The thumb of a toy hand has no drive. A child clicks it on, sets it by hand, and it should stay there even with the hand upright, against about 1 N·mm of its own weight.

Datum: the pivot's axis, at the seat the thumb rests on.
- Pivot: a fixed plastic pin, 6 mm across and 6 mm high, with a chamfered top.
- On the side away from the hand only, the pin is necked to 5.3 mm for its first 1.5 mm. It then flares at 60° to full size.
- The hand's side wall stands 6.1 mm from the axis at the seat's level. It should stop the thumb after about 13° inward and 7° outward.
- It must come off with a firm pull and go back on, many times.
- It should look like a jointed thumb, about 50 mm long from the pivot.
- 100,000 a year.

The neck on the pin's outer side offers both a catch and a brake, so one leaf does both jobs. It hangs from the thumb's roof beside a 6.2 mm eye, about 10 mm long and a little over 1 mm thick. Its barb passes the pin's head and rests against the neck, still bent about 0.2 mm: it is moulded to stand 0.3 mm into the neck, and the pin's play in the eye takes up 0.1 mm. That pressure gives the friction that holds the pose, an estimated 2 N·mm, to be tested. The 60° flare pushes the barb back out under a firm pull.

The root's flat face lies 4 to 5 mm from the axis. Its two corners meet the hand's wall at 13.5° inward and 7° outward, so no separate stop is needed.

ABS gives the leaf its spring. The thumb is a hollow shell, open toward the seat, with three bones and two raised knuckles. One side core forms the back of the barb, through the face that lies against the hand.

The part in CadQuery (millimetres):

```python
"""Thumb. The pivot's axis is the z axis, the seat lies at z = 6, and the hand's wall is toward +x.
The outlines are drawn in the hand's own frame, where the pivot stands at THUMB_PIVOT."""

from math import radians, tan
import cadquery as cq

WALL, DRAFT, RIB_DRAFT = 1.5, 1, 0.6
THUMB_PIVOT = (-45, 48.5)
THUMB_PIN = 6
THUMB_SEAT = 6
THUMB_NECK = 5.3
NECK_SIDE = -1.9
CATCH_RAMP = 60
LEAF_WIDTH, LEAF_THICK, LEAF_BEND, LEAF_BARB = 4.6, 1.1, 0.3, (2.2, 6.7, 7.3)  # the thumb's leaf, and its barb's width and land
LEAF_FACE, BARB_NOSE = -THUMB_PIN / 2, LEAF_BEND - THUMB_NECK / 2
THUMB_TOP, KNUCKLE_TOP = 18, 19.2
THUMB_BONES = [[(-40, 39), (-40.8, 57), (-50.5, 61.8), (-58.5, 48)],
               [(-60.3, 52.5), (-50.8, 59.8), (-59.3, 78.8), (-72, 74)],
               [(-71.9, 79), (-59.2, 79), (-59.6, 90.5), (-62, 95.2), (-65.6, 97.5), (-68, 96)]]
THUMB_KNUCKLES = [[(-55.2, 45.9), (-47, 59.6), (-47.3, 62.8), (-49.8, 64.3), (-52.6, 63.5), (-62.2, 56), (-63.3, 51.7), (-61.6, 47.4), (-58, 45.6)],
                  [(-70.6, 71.3), (-57.8, 76.2), (-56.8, 79.2), (-58.9, 82), (-71.8, 81.6), (-75, 76.9), (-73.8, 73.1)]]
THUMB_ROOM = [(-41.4, 41.3), (-42.2, 56.1), (-52.9, 61.3), (-60.8, 79), (-61.1, 90.1), (-63.1, 94.1), (-66.9, 95), (-70.2, 80), (-73.1, 76.6),
              (-72.6, 74.3), (-69.5, 72.5), (-60.4, 55.6), (-61.6, 51.8), (-60.4, 48.6), (-57.8, 47.3), (-55.6, 48.2)]


def oblong(x, y):
    return [(x[0], y[0]), (x[1], y[0]), (x[1], y[1]), (x[0], y[1])]


def about(middle, size):
    return middle - size / 2, middle + size / 2


def prism(points, z0, z1, draft=0):
    """Extrudes the outline from z0, where it has its full size, to z1 with draft."""
    solid = cq.Workplane("XY").polyline(points).close().extrude(abs(z1 - z0), taper=draft)
    if z1 < z0:
        solid = solid.mirror("XY")
    return solid.translate((0, 0, z0))


def boss(d, z0, z1, draft):
    """A round boss or hole of diameter d at z0, which narrows toward z1."""
    height = abs(z1 - z0)
    cone = cq.Solid.makeCone(d / 2, d / 2 - height * tan(radians(draft)), height, cq.Vector(0, 0, z0), cq.Vector(0, 0, z1 - z0))
    return cq.Workplane(obj=cone)


def lead_in(d, z, size=0.3):
    """The chamfer at the mouth at z of a hole that runs on upward."""
    return cq.Workplane(obj=cq.Solid.makeCone(d / 2 + size, d / 2, size, cq.Vector(0, 0, z), cq.Vector(0, 0, 1)))


def crowned(points, z0, z1, size):
    """A drafted block whose top edge is chamfered."""
    return prism(points, z0, z1, DRAFT).faces(">Z").edges().chamfer(size)


def barb_window():
    """The way of the side core that forms the back of the leaf's barb: through the root face, which lies against the hand's side wall, and the eye."""
    width, _, land_top = LEAF_BARB
    top, length = THUMB_TOP - WALL, 25
    height, growth = top - land_top, 2 * length * tan(radians(DRAFT))
    return (
        cq.Workplane("YZ", origin=(BARB_NOSE, 0, (land_top + top) / 2))
        .rect(width, height)
        .workplane(offset=length)
        .rect(width + growth, height + growth)
        .loft(ruled=True)
    )


width, land_foot, land_top = LEAF_BARB
thumb = cq.Workplane("XY")
for points in THUMB_BONES:
    thumb = thumb.union(crowned(points, THUMB_SEAT, THUMB_TOP, 1.1))
for points in THUMB_KNUCKLES:
    thumb = thumb.union(crowned(points, THUMB_SEAT, KNUCKLE_TOP, 1.5))
thumb = thumb.cut(prism(THUMB_ROOM, THUMB_SEAT, THUMB_TOP - WALL, DRAFT))
thumb = thumb.translate((-THUMB_PIVOT[0], -THUMB_PIVOT[1], 0))

# The eye is tied to the wall behind it, and open on its outer side
eye = (
    boss(THUMB_PIN + 3.2, THUMB_TOP - 1.3, THUMB_SEAT, RIB_DRAFT)
    .union(prism([(-2.5, -5), (0.9, -6.7), (0.9, 0), (-2.5, 0)], THUMB_TOP - 1.3, THUMB_SEAT, RIB_DRAFT))
    .cut(prism(oblong((4, 6), (-6, 6)), 0, THUMB_TOP))
    .cut(prism(oblong((-6, NECK_SIDE + 0.1), (-6, 6)), THUMB_SEAT, THUMB_TOP, RIB_DRAFT))
)
thumb = (
    thumb.union(eye)
    .cut(boss(THUMB_PIN + 0.22, THUMB_SEAT, THUMB_TOP - WALL, RIB_DRAFT))
    .cut(lead_in(THUMB_PIN + 0.2, THUMB_SEAT))
    .cut(barb_window())
)

# There a leaf clicks its barb under the pivot's head (8 N to pull off) and presses on the neck with 1.2 N, at 0.4 % strain: the thumb stays where it is set
leaf = prism(oblong((LEAF_FACE - LEAF_THICK - 0.2, LEAF_FACE), about(0, LEAF_WIDTH + 0.1)), THUMB_TOP - 1.3, THUMB_SEAT + 0.1, RIB_DRAFT)
root = LEAF_FACE - 0.2
barb = (
    cq.Workplane("XZ")
    .polyline([(root, THUMB_SEAT + 0.1), (BARB_NOSE, land_foot), (BARB_NOSE, land_top), (root, land_top + (BARB_NOSE - root) / tan(radians(CATCH_RAMP)))])
    .close()
    .extrude(width / 2 - 0.1, both=True)
)

result = thumb.union(leaf).union(barb)
```
